A hand lever locks each folding arm of a drone. When shut, it needs a stop between itself and the carbon arm tube, and the stop also carries the magnet that tells a switch the lever is shut.

Datum: the centre of a 4 mm hole in the lever's flat face. The lever is 10 mm thick there, and its back is open. The face is 24 mm wide and runs 10 mm toward the pivot and 9 mm toward the tip. The tube, 40 mm in diameter, lies parallel to the lever with its surface 13 mm from the face. The magnet is a disc, 6 × 3 mm. It must sit 6.5 mm to one side of the hole, within 3 mm of the tube. 

The steady force is about 6 N, plus the slap of closing. It is used outdoors. 1,200 a year.

A hard stop would mark the carbon, so this is a soft one, moulded in TPU. The block is 17 × 23 mm and 13 mm high, to meet the tube just as the lever comes home. Its upper edges are rounded by 2 mm.

It has two magnet pockets, 6.5 mm either side of the centre. Only one is filled; the other keeps the walls even. The pockets are 6 mm wide at the mouth and narrow slightly inward, which grips the magnet. They stop 2 mm below the top, so the magnet is close to the tube but covered. Two smaller cores beside them keep the block from being one thick lump.

A 4.2 mm peg fills the lever's 4 mm hole. Its 4.6 mm barb squeezes through and opens behind the lever, so no screw or glue is needed.

CAD program (CadQuery, mm):

```python
"""Lever pad. The red stop that meets the arm tube past dead centre."""

import cadquery as cq

FINE_DRAFT = 0.6
PAD_H = 13
MAGNET_OFFSET = 6.5
MAGNET_TOP = PAD_H - 2

outline = cq.Sketch().rect(17, 23).vertices().fillet(4)
stop = (
    cq.Workplane("XY")
    .placeSketch(outline)
    .extrude(PAD_H, taper=3)
    .faces(">Z")
    .edges()
    .fillet(2)
)

# the barb comes out behind the lever
barb = (
    cq.Workplane("XZ")
    .polyline([(0, 0), (2.1, 0), (2.1, -10.1), (2.3, -10.1), (1.6, -12), (0, -12)])
    .close()
    .revolve(360, (0, 0), (0, 1))
)

magnets = (
    cq.Workplane("XY")
    .pushPoints([(0, MAGNET_OFFSET), (0, -MAGNET_OFFSET)])
    .circle(6 / 2)
    .extrude(MAGNET_TOP, taper=FINE_DRAFT)
)
holes = (
    cq.Workplane("XY")
    .pushPoints([(5, 0), (-5, 0)])
    .circle(3.5 / 2)
    .extrude(MAGNET_TOP - 1, taper=FINE_DRAFT)
)

result = stop.union(barb).cut(magnets).cut(holes)
```
